A posable toy robot needs simple mitten hands, 200,000 a year, the same piece for left and right. They don't have to hold anything, but they should read clearly as a hand with a thumb.

The forearm ends in a round cuff, made of two halves that screws draw together round the wrist. Its bore is 16 mm with the halves still 0.3 mm apart, so they can grip. From 2.1 to 3.3 mm inside the cuff's end there is a groove 18.4 mm in diameter, and its front side slopes down to meet the bore at 1.7 mm. The hand should turn all the way round by hand and stay where it's left.

Children will knock and pull it: allow 10 N sideways, 8 mm beyond the cuff. No sharp points, please.

The wrist is a 16 mm neck with an 18 mm flange that sits in the cuff's groove. The flange keeps the hand from pulling out. The cuff's squeeze on the neck gives the friction, so the joint needs no part of its own.

Beyond the cuff the hand is a rounded mitten. One broad finger reaches 14 mm and a narrow thumb 10.5, with a gap of 3 to 4 mm between them. Their tips are 8.6 and 4.6 mm wide with bevelled corners, stout enough not to snap. The 10 N acts only 5.3 mm above the finger's root, a moment of 53 N mm. On the thumb, whose hollow root has a section modulus of about 24 mm³, that makes 2.2 N/mm², where ABS yields at about 40.

It is injection-moulded ABS. A solid ball would sink, so the wrist is hollow from behind with walls of about 1.5 mm, and the hollow runs on into the broad finger and the thumb. A solid thumb would be 3.5 to 4.7 mm thick, and a finger hollow only to 9.7 mm beyond the cuff would have 4.3 mm solid at its end. That is two to three times the walls, so both would sink. The hollow therefore reaches 12 mm beyond the cuff in the finger and 8.5 mm in the thumb. That leaves 2 mm at each tip, only a third more than the walls. The whole shape opens along the forearm's axis, so a plain two-part mould makes it.

The part in FreeCAD (millimetres):

```python
"""Hand. Z runs from the cuff to the finger tips; the broad finger is on +X and the thumb on -X."""

import math
import FreeCAD as App
import Part
from FreeCAD import Vector

SMALL_WALL = 1.5
HAND_R, FINGER, THUMB = 8, (0.3, 4.3, 14), (-3.7, 2.3, 10.5)  # each: inner face, half width at the tip, length
HAND_ROWS = [(0.5, 7.9, 7.9, 0, 2), (4, 7.6, 7.6, -0.1, 2.15), (8, 6.9, 7, -0.5, 2.6), (11.5, 6, 6.4, -1.1, 3.4), (FINGER[2], 5.2, 6, -1.6, 4.5)]  # along, half sizes, shift, fullness


def slope(angle):
    return math.tan(math.radians(angle))


def prism_y(points):
    """A block with its (x, z) outline, from y = -10 to y = 10."""
    corners = [Vector(x, -10, z) for x, z in points]
    return Part.Face(Part.makePolygon(corners + corners[:1])).extrude(Vector(0, 20, 0))


def prism_x(points, start, length):
    """A block with its (y, z) outline, from x = start."""
    corners = [Vector(start, y, z) for y, z in points]
    return Part.Face(Part.makePolygon(corners + corners[:1])).extrude(Vector(length, 0, 0))


def spline(points, first, last):
    """The cubic spline through the points at parameters 0, 1, 2..., with first and last as its full end derivatives."""
    count = len(points) - 1
    factors, parts = [0.0], [first]
    for i in range(1, count):
        factor = 1 / (4 - factors[-1])
        parts.append(((points[i + 1] - points[i - 1]) * 3 - parts[-1]) * factor)
        factors.append(factor)
    speeds = [last]
    for factor, part in zip(reversed(factors), reversed(parts)):
        speeds = [part - speeds[0] * factor] + speeds
    poles = [points[0], points[0] + first * (1 / 3)]
    for i in range(1, count):
        poles.append(points[i] * 2 - points[i + 1] + (speeds[i] * 2 + speeds[i + 1]) * (1 / 3))
    poles += [points[-1] - last * (1 / 3), points[-1]]
    curve = Part.BSplineCurve()
    curve.buildFromPolesMultsKnots(poles, [4] + [1] * (count - 1) + [4], [float(k) for k in range(count + 1)], False, 3)
    return curve.toShape()


def arch(wide, high, fullness, place):
    """Half a superellipse from +wide over high to -wide, leaning in by 1.5 degrees at its ends; place(u, v) puts it in space."""
    lean, count = slope(1.5) * high, 14
    turns = [k * math.pi / 400 for k in range(401)]
    rise = [math.sin(t) ** (2 / fullness) if 0 < k < 400 else 0 for k, t in enumerate(turns)]
    fine = [place((wide - lean * r * (1 - r * r)) * math.copysign(abs(math.cos(t)) ** (2 / fullness), math.cos(t)), high * r) for t, r in zip(turns, rise)]
    run = [0.0]
    for a, b in zip(fine, fine[1:]):
        run.append(run[-1] + (b - a).Length)
    points = [fine[0]]
    for k in range(1, count):
        s = run[-1] * k / count
        i = max(j for j, r in enumerate(run) if r <= s)
        points.append(fine[i] + (fine[i + 1] - fine[i]) * ((s - run[i]) / (run[i + 1] - run[i])))
    points.append(fine[-1])
    ways = [(place(-lean, way * high) - place(0, 0)).normalize() * (run[-1] / count) for way in (1, -1)]
    return spline(points, *ways)


def mitten(inset, rows):
    def ring(z, long, wide, shift, n):
        return Part.Wire([arch(wide - inset, long - inset, n, lambda u, v: Vector(shift + way * v, way * u, z)) for way in (1, -1)])

    return Part.makeLoft([ring(*row) for row in rows], True, False, False, 8)


def hand_room(wall):
    """The hollow of the wrist, which runs on into the broad finger and the thumb, to 2 mm from their tips."""
    inner, outer, floor = FINGER[0] + wall, THUMB[0] - wall, 2.7 - wall
    finger_end, thumb_end = FINGER[2] - 2, THUMB[2] - 2
    room = mitten(wall, [(-4.5, 8.1, 8.1, 0, 2), *HAND_ROWS])
    room = room.cut(prism_y([(10, finger_end), (inner, finger_end), (inner - 0.3, floor), (outer + 0.7, floor), (outer + 0.2, thumb_end), (-10, thumb_end), (-10, 17), (10, 17)]))
    for way in (1, -1):  # the thumb's core narrows with its sloping sides
        room = room.cut(prism_x([(way * (THUMB[1] + 1.3 - 1.2 * wall), THUMB[2] - 1.3), (way * (7.9 - 1.2 * wall), 2.9), (way * 9, 2.9), (way * 9, THUMB[2] - 1.3)], -10, 8))
    return room.removeSplitter()


(finger, broad, long), (thumb, narrow, short) = FINGER, THUMB
gap = prism_y([(finger + 0.1, long + 1), (finger - 0.3, 2.7), (thumb + 0.6, 2.7), (thumb, short), (-10, short), (-10, long + 1)])
hand = mitten(0, HAND_ROWS).cut(gap)
for way in (1, -1):
    hand = hand.cut(prism_x([(way * (broad - 1), long + 1), (way * (broad + 4), long - 4), (way * (broad + 4), long + 1)], -10, 20))
    hand = hand.cut(prism_x([(way * (narrow - 1), short + 1), (way * (narrow + 1.3), short - 1.3), (way * 7.9, 2.9), (way * 7.9, short + 1)], -10, 8))

# the wrist and its flange
profile = [(0, -3.3), (HAND_R + 1, -3.3), (HAND_R + 0.98, -2.15), (HAND_R, -1.8), (HAND_R, -0.5), (HAND_R - 0.04, 0.5), (0, 0.5), (0, -3.3)]
wrist = Part.Face(Part.makePolygon([Vector(x, 0, z) for x, z in profile])).revolve(Vector(0, 0, 0), Vector(0, 0, 1), 360)
hand = hand.fuse(wrist).removeSplitter()
hand = hand.cut(hand_room(SMALL_WALL)).removeSplitter()

result = hand
Part.show(result)
```
